The back of a small robot needs a flat orange cover, one a year, between two upright beams whose facing sides are 40.2 mm apart. Each beam has two snap pins (4.88 mm, with 6.0 mm collars) pointing inward, 20 and 68 mm above the cover's lower end, with 88 mm of height free. The second beam is put on only when the cover already sits on the first one's pins. The cover's outer face may stand up to 4 mm behind the pins' axes. The robot balances with only 1 mm to spare, and this piece lies about 59 mm behind its centre of mass, so each gram here counts. It carries nothing but the touch of a hand.

Weight decides this one. The skin is 0.9 mm; at 2.8 mm it would be 5.9 g heavier and move the centre of mass of a 630 g robot back by 5.9 × 59 / 636 = 0.55 mm, more than half of the margin.

So thin a plate would flap, so a rim of the same 0.9 mm runs round it, 3.9 mm deep from the outer face. The panel measures 87.8 × 39.8 mm, 0.2 mm clear of each beam.

Only at the four pins is there more material: blocks 7.7 mm wide and 6.7 mm deep, so that a pin's lip snaps out behind the block into the open. The collar sits in the beam and the block's mouth. PA12 powder printing manages the thin wall without a tool. The holes are drilled to 4.9 mm and masked before painting.

CAD program (FreeCAD, mm):

```python
"""Flat panel."""

import FreeCAD as App
import Part
from FreeCAD import Vector

M = 8.0                                   # one module: the pitch of the grid that the robot's holes lie on
BEAM_T = 7.8
HOLE_D, CBORE_D, CBORE_H = 4.9, 6.2, 0.8
LEAD_IN = 0.3                             # the chamfer at the mouth of every pin hole
SOCKET_L = BEAM_T - CBORE_H - LEAD_IN     # from a pin hole's face to the edge that a lip snaps behind
PLAY = 0.1                                # a face stands this far inside its cell of the grid
BACK_SKIN = 0.9
BOSS_D = 7.7
PANEL_ROWS = 11


def block(x, y, w, l, z0, z1, r=0.0):
    """A block about (x, y), w by l."""
    body = Part.makeBox(w, l, z1 - z0, Vector(x - w / 2, y - l / 2, z0))
    if r:
        upright = [e for e in body.Edges if e.BoundBox.ZLength > (z1 - z0) / 2]
        body = body.makeFillet(r, upright)
    return body


def pin_socket():
    """A pin hole from a face at the origin along Z; the pin's lip snaps out behind its far end, in the open."""
    r, throat = HOLE_D / 2, CBORE_H + LEAD_IN
    counterbore = Part.makeCylinder(CBORE_D / 2, CBORE_H + 1, Vector(0, 0, -1))
    lead_in = Part.makeCone(r + LEAD_IN, r, LEAD_IN, Vector(0, 0, CBORE_H))
    bore = Part.makeCylinder(r, SOCKET_L + 0.2 - throat, Vector(0, 0, throat))
    return counterbore.multiFuse([lead_in, bore])


def row(k):
    return (k + 0.5) * M


FLAT_ROWS = (2, 8)


def make_flat_panel():
    """Eleven modules by five, with a low rim and two pin holes in each side.
    X runs up from the foot of the 88 mm of free height, Z out to the robot's back; the pins' axes lie at z = 4."""
    length, half, face = PANEL_ROWS * M, 2.5 * M - PLAY, M - PLAY
    panel = block(length / 2, 0, length - 2 * PLAY, 2 * half, M / 2, face, 1)
    panel = panel.cut(block(length / 2, 0, length - 2 * (PLAY + BACK_SKIN), 2 * (half - BACK_SKIN), M / 2, face - BACK_SKIN))
    socket = pin_socket()
    for k in FLAT_ROWS:
        for side in (1, -1):
            boss = block(row(k), side * (half - SOCKET_L / 2), BOSS_D, SOCKET_L, PLAY, face)
            panel = panel.fuse(boss).removeSplitter()
            place = App.Placement(Vector(row(k), side * half, M / 2), App.Rotation(Vector(1, 0, 0), 90 * side))
            panel = panel.cut(socket.transformed(place.toMatrix()))
    return panel.removeSplitter()


result = make_flat_panel()
Part.show(result)
```
